We need the fitting that joins a landing leg to the underside of a spraying drone's main plate: four per machine, 480 a year.

Datum: the point where the leg's axis meets the plate's underside. The leg leans outward 20° from vertical. It is a laminate tube, 25 mm outside and 22 mm inside, and its top end lies 17.6 mm from the datum along the axis. It must come off for repair.

M4 × 10 screws come down through the 3 mm plate at four points, measured outward and along the body: (−7, 0), (12, 0), (2, 18) and (2, −18).

If one skid takes the whole weight, 201 N pushes up at the foot, 156 mm outboard of the datum. Mud and pesticide reach it.

The foot's 201 N at 156 mm puts 31 N m on the plate joint. Pivoting on the flange's outer edge, the inner screw takes the most, about 0.6 kN, which M4 in aluminium carries.

I turn the part from 6061-T6 around the leg's axis, profile the flange, then mill its top face at 20°. The lean is then in one face and the socket stays a plain bore. Last, the part is anodised against the mud and pesticide.

The socket is 31 mm outside and 25.1 mm inside, and holds the leg over 44 mm. At its floor the moment is about 30 N m, or 18 MPa. One M4 bolt through a 4.2 mm cross hole, 48 mm down, keeps the leg in and lets it come off.

The flange has two ears for the screws at ±18 mm, tapped through. The two on the centre line are blind, threaded 8 mm for 7 mm of screw, so they stay clear of the socket.

The model, in build123d:

```python
"""Leg bracket. z up the leg, from where its axis meets the plate."""

import math
from build123d import *

PLATE = 3
LOWER_BAY = 38
Z_LOWER = 406  # underside of the lower plate, above the ground; the main plate's is Z_MIDDLE
Z_MIDDLE = Z_LOWER + PLATE + LOWER_BAY
PITCH = {3: 0.5, 4: 0.7, 6: 1}
BOND = 0.1  # the leg's play in the socket, on the diameter; it is bolted, not glued
ROOT_THREAD = 8
FOAM_D = 34
SKID_Z = FOAM_D / 2
LEG_D = 25
LEG_LENGTH = 426
SPLAY = 20
LEG_REACH = (Z_MIDDLE - SKID_Z) / math.cos(math.radians(SPLAY))
SOCKET_D = 31
TEE_FLOOR = 14
LEG_BRACKET_L, LEG_FLANGE, LEG_FLANGE_R, LEG_EAR = 62, 13, 16.5, (18, 6)
LEG_FLOOR = LEG_REACH - TEE_FLOOR - LEG_LENGTH
LEG_SCREWS_BLIND, LEG_SCREWS_THROUGH = [(-7, 0), (12, 0)], [(2, -18), (2, 18)]
LEG_BOLT, LEG_BOLT_HOLE = 48, 4.2  # below the plate, along the leg
DOWN = (Align.CENTER, Align.CENTER, Align.MAX)
ALONG_Y = Rot(-90, 0, 0)


def outline(points):
    """A closed outline through (x, y) or (x, y, corner radius)."""
    with BuildSketch() as shape:
        Polygon(*[p[:2] for p in points], align=None)
        for x, y, *radius in points:
            if radius:
                fillet(shape.vertices().sort_by_distance((x, y, 0))[0], radius[0])
    return shape.sketch


def both_sides(half):
    return [*half, *[(-x, *rest) for x, *rest in half[::-1]]]


def all_round(quarter):
    return both_sides([(x, -y, *rest) for x, y, *rest in quarter[::-1]] + list(quarter))


def lathe(section, axis=Axis.Z):
    """Revolves a half section of (diameter, height) or (diameter, height, corner radius) about z or x."""
    flat = outline([(d / 2, h, *rest) for d, h, *rest in section])
    return revolve((Plane.XZ if axis == Axis.Z else Plane.ZX) * flat, axis)


def bore(diameter, depth):
    Cylinder(diameter / 2, depth, align=DOWN, mode=Mode.SUBTRACT)


def tapped(size, depth):
    """A blind thread, drilled three pitches deeper."""
    bore(size, depth)
    bore(size - PITCH[size], depth + 3 * PITCH[size])


def lozenge(radius, reach, ear):
    """A disc with two round ears on x, joined by tangents."""
    lean = math.asin((radius - ear) / reach)
    quarter = [(reach + ear * math.sin(lean), ear * math.cos(lean)), (radius * math.sin(lean), radius * math.cos(lean))]
    with BuildSketch() as shape:
        add(outline(all_round(quarter)))
        Circle(radius)
        with GridLocations(2 * reach, 0, 2, 1):
            Circle(ear)
    return shape.sketch


def socket_mouth(diameter, mouth, floor):
    lead = math.copysign(0.5, floor - mouth)
    return [(diameter + BOND + 1, mouth), (diameter + BOND, mouth + lead), (diameter + BOND, floor), (0, floor)]


def leg_flange():
    return Rot(0, 0, 90) * lozenge(LEG_FLANGE_R, *LEG_EAR)


face = Rot(0, SPLAY, 0)
with BuildPart() as part:
    lathe([(0, -LEG_FLANGE), (SOCKET_D, -LEG_FLANGE), (SOCKET_D, 0.5 - LEG_BRACKET_L), (SOCKET_D - 1, -LEG_BRACKET_L), *socket_mouth(LEG_D, -LEG_BRACKET_L, -LEG_FLOOR)])
    extrude(leg_flange(), LEG_FLANGE, both=True)
    split(bisect_by=Plane(face), keep=Keep.BOTTOM)
    with Locations(*[face * Pos(*p) for p in LEG_SCREWS_BLIND]):
        tapped(4, ROOT_THREAD)
    with Locations(*[face * Pos(*p) for p in LEG_SCREWS_THROUGH]):
        bore(4, LEG_FLANGE + 4)
    with Locations(Pos(0, 0, -LEG_BOLT) * ALONG_Y):
        Hole(LEG_BOLT_HOLE / 2)

result = part.part
```
